We hang a gripper on four flat belts, and each belt ends in a moulded eye: 15.6 wide, 9 thick, reaching 8 mm below its pin, with a small socket underneath, which takes a plug on one of them. Design the link between the eye and the rod below it.

Datum is the top of the sprung cup, through which the rod comes up. The rod ends there in an M5 thread 9.5 long. The pin is a 5 mm shoulder screw, shoulder 20 long, M4 thread 4 long, head 8 across. It must come out with a key while the gripper hangs there, though the case and its buffer reach 22 mm above the datum, and 24.5 mm where the cup is screwed right down: each cup screws 2.5 mm up or down in the gripper's base, to level it.

The link passes up through a notch 36 mm wide. Normally it carries 50 N; take 400 N for the case that two belts take the hoist's full pull. Quantity 1,200 a year.

It is a small clevis, milled from 303 stainless on its two flat sides: 24 mm wide, 10 thick, 37 high.

The pin sits 31 mm up. Its head then starts 27 mm above the cup, 5 mm clear of the buffer, and still 2.5 mm with the cup screwed right down, so a key gets at it. That also leaves 12 mm under the eye for the plug.

The fork is 16 mm wide, 0.2 mm more than the eye on each side. Each prong is 4 mm thick: one has a plain 5 mm hole, the other the M4 thread, and the 20 mm shoulder spans from the thread's prong to the outside. At 400 N the drilled prong carries 200 N on 4 × (10 − 5) = 20 mm², which is 10 MPa.

The foot is 11 mm high, so it takes the whole M5 thread. The fork's root has 3.5 mm radii.

The model, in CadQuery:

```python
"""Belt shackle."""

import cadquery as cq

BELT_W = 15
SHACKLE_HALF = (12, 5)
SHACKLE_FOOT = 11
SHACKLE_PIN_Z = 31
ROD_THREAD = 5


def make_belt_shackle():
    """A clevis for the belt's eye; its pin stands over the lid and the buffer, where a key reaches it."""
    (wide, thick), top = SHACKLE_HALF, SHACKLE_PIN_Z + 6
    slot = (
        cq.Workplane("XY", origin=(0, 0, SHACKLE_FOOT))
        .box(BELT_W + 1, 2 * thick, top - SHACKLE_FOOT, centered=(True, True, False))
        .edges("|Y and <Z")
        .fillet(3.5)
    )
    pin = cq.Workplane("YZ", origin=(0, 0, SHACKLE_PIN_Z))
    return (
        cq.Workplane("XY")
        .box(2 * wide, 2 * thick, top, centered=(True, True, False))
        .edges("|Y and >Z")
        .chamfer(2)
        .cut(slot)
        .copyWorkplane(pin)
        .circle(5 / 2)
        .cutBlind(wide)
        .copyWorkplane(pin)
        .circle(4 / 2)
        .cutBlind(-wide)
        .copyWorkplane(cq.Workplane("XY"))
        .circle(ROD_THREAD / 2)
        .cutBlind(SHACKLE_FOOT)
    )


result = make_belt_shackle()
```
